- Landing leg of a 2 kg drone that also holds a flat radio antenna. 200 a year, dry outdoor use.
- Datum: on the ground under the motor's axis; x toward the body, z up, mm.
- Antenna: 5.5 thick, 15 wide, 95 long, narrowed to 14 between 24 and 68 from its lower end. That end's middle is at x −4.2, z 4; the top leans 7° outward. A 4.6 mm lead boot, 2 long, tops it. It goes in and out from outside by hand.
- Arm above: underside at z 108. Socket 27 round, 7.5 deep, flats at x −12.4 and 11.3.
- M2.5 x 30 screw from outside, along x at z 111.8, through both socket walls.
- Motor screw heads in the socket: 5.5 across on 7 mm washers, 3.5 deep, at radius 8 (45°, 225°) and 9.5 (135°, 315°).
- Landing load: 93 N up.

The antenna has to snap in by hand yet stay put in a landing. Nylon suits a snap and does not screen the radio. Powder printing, with the leg lying down, runs the layers along the post.

The post is 14 mm wide and 8 to 9 mm thick above its heel, with a 5 mm web behind the antenna. A toe holds the antenna's lowest 7 mm and flares, so the antenna is set in tilted by 9° and swung home. Two cheeks at its waist then close over it with barbs that lap 0.6 mm on each side. Slits free each 1.4 mm cheek over about 12 mm up to its barb near the top, but only 10.3 mm at its lower edge, so snapping strains it by up to 1.5 × 1.4 × 0.6 / 10.3² = 1.2 %.

The head reaches over the antenna's top and leaves room for the lead. Above it, a round head with two flats fills the arm's socket. Its insert is set from the inner side, so the screw pulls the leg against the outer wall. Grooves clear the motor's screws.

The part in build123d (millimetres):

```python
"""Rear leg."""

import functools
import math
from build123d import *

FIT = 0.3  # play a side between printed pieces
ARM_Z = 108
SPIGOT_D, SPIGOT_H, SPIGOT_FLATS = 26.4, 7.5, (-12.4, 11)  # the leg's keyed spigot
LEG_SCREW_Z = 3.8
LEG_SCREW_HOLE = 2.7
POST_W = 14
POST = ((0, 0), (8, 0), (7, ARM_Z), (-2, ARM_Z))  # the rear leg's post from the side
POST_FLUTE = 5
ANTENNA, ANTENNA_FOOT, ANTENNA_LEAN = (5.5, 15, 95), (-4.2, 4), 7  # thick, wide, long; x and z of its lower end
ANTENNA_BOOT, ANTENNA_SWING, ANTENNA_WAIST = (4.6, 2), 9, (14, 24, 68)  # waist: wide, from, to
CLIP_Z, CLIP_T, CLIP_LIP = (42, 61), 1.4, 0.6
CLIP_SLIT = (1, -1.8)  # wide, and the x at which it ends: each cheek springs over 10 mm at its lower edge, 12 mm near its top
TOE_H, TOE_T, WEB_T, WEB_TOP, HEAD_Z = 11, 3.4, 5, 72, 97
WEB_SLIT, HEEL, CLIP_R = (7, 92), (1.5, 5), 6  # the slit in the web: its distance behind the antenna's middle, and its top; the step at the heel
MOTOR_HOLES = [(r * math.cos(math.radians(a)), r * math.sin(math.radians(a))) for r, a in ((8, 45), (9.5, 135), (8, 225), (9.5, 315))]
UP = (Align.CENTER, Align.CENTER, Align.MIN)
DOWN = (Align.CENTER, Align.CENTER, Align.MAX)
INSERTS = {3: (4, 6), 2.5: (3.5, 4), 2: (3, 4)}  # thread: outside diameter and length


def tan(degrees):
    return math.tan(math.radians(degrees))


def spigot_outline(play):
    """The leg's spigot from above: round, keyed by two flats."""
    with BuildSketch() as outline:
        Circle(SPIGOT_D / 2 + play)
        with Locations((sum(SPIGOT_FLATS) / 2 + play / 2, 0)):
            Rectangle(SPIGOT_FLATS[1] - SPIGOT_FLATS[0] + play, 2 * SPIGOT_D, mode=Mode.INTERSECT)
    return outline.sketch


@functools.cache
def spigot():
    """The head of every leg: it clears the motor's screws. The locking screw's insert is set from the far side, so that the screw pulls it onto its shoulder."""
    outline = spigot_outline(0)
    with BuildPart() as head:
        extrude(Pos(0, 0, ARM_Z) * outline, amount=SPIGOT_H)
        chamfer(head.faces().sort_by(Axis.Z)[-1].edges(), 0.5)
        for width, depth in ((7.6, 0.9), (6.1, 3.9)):  # for the washers, and for the heads
            with BuildSketch(Plane.XY.offset(ARM_Z + SPIGOT_H)):
                for x, y in MOTOR_HOLES:
                    SlotCenterPoint((1.5 * x, 1.5 * y), (x, y), width)
            extrude(amount=-depth, mode=Mode.SUBTRACT)
        with Locations(Location((SPIGOT_FLATS[1], 0, ARM_Z + LEG_SCREW_Z), (0, 90, 0))):
            Cylinder(INSERTS[2.5][0] / 2, INSERTS[2.5][1], align=DOWN, mode=Mode.SUBTRACT)
            Cylinder(LEG_SCREW_HOLE / 2, SPIGOT_D, align=DOWN, mode=Mode.SUBTRACT)
    return head.part


ANTENNA_PLACE = Location((ANTENNA_FOOT[0], 0, ANTENNA_FOOT[1]), (0, -ANTENNA_LEAN, 0))  # in the rear leg

head, (thick, wide, long), bed = spigot(), ANTENNA, ANTENNA_WAIST[0] / 2 + FIT
back = lambda z, out=0: (ANTENNA_FOOT[0] + out - (z - ANTENNA_FOOT[1]) * tan(ANTENNA_LEAN), z)  # along the antenna
with BuildPart() as leg:
    with BuildSketch(Plane.XZ):
        Polygon(*POST, align=None)
    extrude(amount=POST_W / 2, both=True)
    fillet(leg.edges().filter_by(lambda e: e.length > ARM_Z / 2 and e.center().X > POST[0][0] + 3), 2.5)
    with Locations((POST[1][0] + 1, 0, 0)):
        Cylinder(POST_FLUTE / 2, HEAD_Z, align=UP, mode=Mode.SUBTRACT)  # flute down the inner face
    with Locations((POST[1][0], 0, 0)):
        Box(2 * HEEL[0], POST_W, HEEL[1], align=UP, mode=Mode.SUBTRACT)
    with BuildSketch(Plane.XZ):  # web behind the antenna
        Polygon(back(0), (POST[0][0] + 2, 0), (POST[0][0] + 2, HEAD_Z), back(HEAD_Z), align=None)
        Polygon(back(WEB_TOP, WEB_SLIT[0]), (POST[0][0], WEB_TOP), (POST[0][0], WEB_SLIT[1]), back(WEB_SLIT[1], WEB_SLIT[0]), align=None, mode=Mode.SUBTRACT)
    extrude(amount=WEB_T / 2, both=True)
    with BuildSketch(Plane.XZ):  # head that reaches over the antenna's top
        Polygon(back(HEAD_Z), (POST[0][0], HEAD_Z), (POST[0][0], ARM_Z), back(ARM_Z, thick / 2), back(HEAD_Z + 6, -1), align=None)
    extrude(amount=POST_W / 2 - 1, both=True)
    with BuildSketch(Plane.XZ):  # sole
        Polygon(back(0, -thick / 2 - TOE_T), (POST[0][0] + 1, 0), (POST[0][0] + 1, ANTENNA_FOOT[1] + 1), back(ANTENNA_FOOT[1] + 1, -thick / 2 - TOE_T), align=None)
    extrude(amount=POST_W / 2 - 1.5, both=True)
    with BuildSketch(Plane.XZ) as toe:
        Polygon(back(0, -thick / 2 - TOE_T), back(0), back(TOE_H), back(TOE_H, -thick / 2 - TOE_T - 0.6), align=None)
        fillet(toe.vertices().sort_by(Axis.X)[0], 1.5)
    extrude(amount=POST_W / 2 - 3, both=True)
    with BuildSketch(Plane.XZ) as cheek:  # the clip's two cheeks
        Polygon(back(CLIP_Z[0], -thick / 2 - CLIP_T), (POST[0][0] + 2, CLIP_Z[0]), (POST[0][0] + 2, CLIP_Z[1]), back(CLIP_Z[1], -thick / 2 - CLIP_T), align=None)
        fillet(cheek.vertices().sort_by(Axis.X)[0], CLIP_R)
    extrude(amount=bed + CLIP_T, both=True)
    with BuildSketch(Plane.XZ.offset(bed - CLIP_SLIT[0]), Plane.XZ.offset(-bed)):
        Polygon(back(CLIP_Z[0]), (CLIP_SLIT[1], CLIP_Z[0]), (CLIP_SLIT[1], CLIP_Z[1]), back(CLIP_Z[1]), align=None)
    extrude(amount=CLIP_SLIT[0], mode=Mode.SUBTRACT)
    with BuildSketch(Plane(ANTENNA_PLACE).offset(TOE_H)):  # the antenna's bed, open outward between two barbs
        half = [(thick / 2, bed), (-thick / 2 + FIT, bed), (-thick / 2 - 0.5, bed - FIT - CLIP_LIP), (-thick / 2 - CLIP_T - 0.2, bed)]
        Polygon(*half, *[(x, -y) for x, y in half[::-1]], align=None)
    extrude(amount=WEB_TOP - TOE_H, dir=Plane(ANTENNA_PLACE).z_dir, mode=Mode.SUBTRACT)
    with Locations(ANTENNA_PLACE):
        Box(thick, 2 * (bed - FIT), long + 2 * FIT, align=UP, mode=Mode.SUBTRACT)
        with Locations(Location((-thick / 2, 0, 0), (0, -ANTENNA_SWING, 0))):  # the toe flares, so that the antenna swings in
            Box(thick / 2, wide, TOE_H, align=(Align.MIN, Align.CENTER, Align.MIN), mode=Mode.SUBTRACT)
        with Locations((0, 0, long)):
            Box(thick + 1, ANTENNA_BOOT[0] + 1, 2 * ANTENNA_BOOT[1] + 4, align=UP, mode=Mode.SUBTRACT)  # for its boot and lead
    add(head)

result = leg.part
```
